Job: the middle reduction in a toy's four-stage spur train. It takes drive from one nylon gear and passes it to another, turning freely on a fixed 2 mm steel axle.

Distances are along the axle from the face of the first bearing boss.
- Second boss: at 7.5 mm.
- Driving pinion: 10 teeth, profile shift +0.35, reaching from the first boss to 3.3 mm, centre distance 10 mm.
- Driven wheel: 30 teeth, shift −0.35, from 3.8 to 6.3 mm, centre distance 10 mm. Its backlash is already taken off.
- All teeth: module 0.5, 20 degrees.
- Ratio: 3 to 1 at each mesh.
- Torque: up to 21 mN m with the motor stalled. Speed: about 940 rpm.
- Greased once, never serviced.
- Quantity: 100,000 a year.

Both meshes are 3 to 1, so the piece carries a 30-tooth wheel and a 10-tooth pinion. I mould them as one, so that no joint has to carry the 21 mN m. Acetal suits the two nylon neighbours.

The wheel is 2.5 mm wide and the pinion runs on for 4.5 mm. The total of 7.0 mm leaves 0.5 mm of end play between the bosses. The driven wheel passes beside this wheel with about 1 mm to spare.

The pinion is shifted +0.35 against undercut and the wheel −0.35, which keeps both centres at 10 mm. The wheel's teeth are thinned by 0.08 mm for backlash, while the pinion's are left full, because they carry the higher force: 21 mN m / 2.5 mm = 8.4 N. A 0.2 mm root radius eases the notch there.

The bore is 2.1 mm, running loose on the axle, with a lead-in at the wheel's face. The gate is on the flat of the wheel, clear of the teeth.

The model, in build123d:

```python
"""Second gear.

z = 0 is the wheel's outer face, 0.25 mm from the first boss with the end play shared equally; z runs toward the second boss.
"""

import math
from build123d import *

DRAFT = 1.0
PLAY = 0.1
LEAD_IN = 0.4                                    # chamfer at the mouth of a bore
AXLE_D = 2
MODULE, SHIFT, BACKLASH, WHEEL_WIDE, TEETH_LONG = 0.5, 0.35, 0.08, 2.5, 4.5   # a longer pinion stands on a plain hub
TOOTH_ROOT_R = 0.2                               # radius at the roots of all gear teeth
GEAR_PLAY = 0.1
STAGES = ((8, 28, 88), (10, 30, 25), (10, 30, -12), (10, 32, -81))   # pinion teeth, wheel teeth, way to the wheel: 100.8 to 1
PINION_LONG = (3.8, 4.5, 8.7)


def tan(degrees):
    return math.tan(math.radians(degrees))


def polar(centre, radius, degrees):
    return centre[0] + radius * math.cos(math.radians(degrees)), centre[1] + radius * math.sin(math.radians(degrees))


def pin(centre, d, start, end, angle=0.0, at=Plane.XY):
    """A round pin, boss or hole of diameter d at height start; it grows toward end by the draft angle."""
    foot, long = Plane((*centre[:2], start), (1, 0, 0), (0, 0, end - start)), abs(end - start)
    return at * (Solid.make_cone(d / 2, d / 2 + long * tan(angle), long, foot) if angle else Solid.make_cylinder(d / 2, long, foot))


def lead_in(centre, d, mouth, way, at=Plane.XY, size=LEAD_IN):
    """The chamfer at the mouth of a bore that runs on from there upward (1) or downward (-1)."""
    return pin(centre, d - 2 * PLAY, mouth + way * (size + PLAY), mouth, 45, at)


def gear_face(teeth, shift):
    """Involute teeth of 20 degrees with rounded roots, the first on the x axis; the backlash comes off the wheels."""
    angle, pitch = math.radians(20), MODULE * teeth / 2
    base, root, tip = pitch * math.cos(angle), pitch - MODULE * (1.3 - shift), pitch + MODULE * (shift + (0.9 if shift > 0 else 1.1))

    def half(r):
        roll = math.acos(min(base / r, 1))
        return math.degrees((math.pi / 2 + 2 * shift * math.tan(angle) - BACKLASH / MODULE * (shift < 0)) / teeth + math.tan(angle) - angle - math.tan(roll) + roll)
    edges = []
    for way in (360 * k / teeth for k in range(teeth)):
        rise, fall = ([polar((0, 0), r, way + side * half(r)) for r in (base, (base + tip) / 2, tip)] for side in (-1, 1))
        foot, heel, on = (polar((0, 0), root, way + turn) for turn in (-half(base), half(base), 360 / teeth - half(base)))
        edges += [Edge.make_line(foot, rise[0]), Edge.make_three_point_arc(*rise), Edge.make_line(rise[2], fall[2]),
                  Edge.make_three_point_arc(*fall[::-1]), Edge.make_line(fall[0], heel), Edge.make_line(heel, on)]
    face = Face(Wire(edges))
    return face.fillet_2d(TOOTH_ROOT_R, [corner for corner in face.vertices() if math.hypot(corner.X, corner.Y) < (root + base) / 2])


k = 1

with BuildPart() as gear:
    extrude(gear_face(STAGES[k][1], -SHIFT), WHEEL_WIDE, dir=(0, 0, 1))
    extrude(gear_face(STAGES[k + 1][0], SHIFT), WHEEL_WIDE + PINION_LONG[k], dir=(0, 0, 1))
    if PINION_LONG[k] > TEETH_LONG:
        add(pin((0, 0), MODULE * (STAGES[k + 1][0] + 3), WHEEL_WIDE + PINION_LONG[k] - TEETH_LONG, WHEEL_WIDE, DRAFT))
    Hole((AXLE_D + GEAR_PLAY) / 2)
    add(lead_in((0, 0), AXLE_D + GEAR_PLAY, 0, 1, size=0.3), mode=Mode.SUBTRACT)

result = gear.part
```
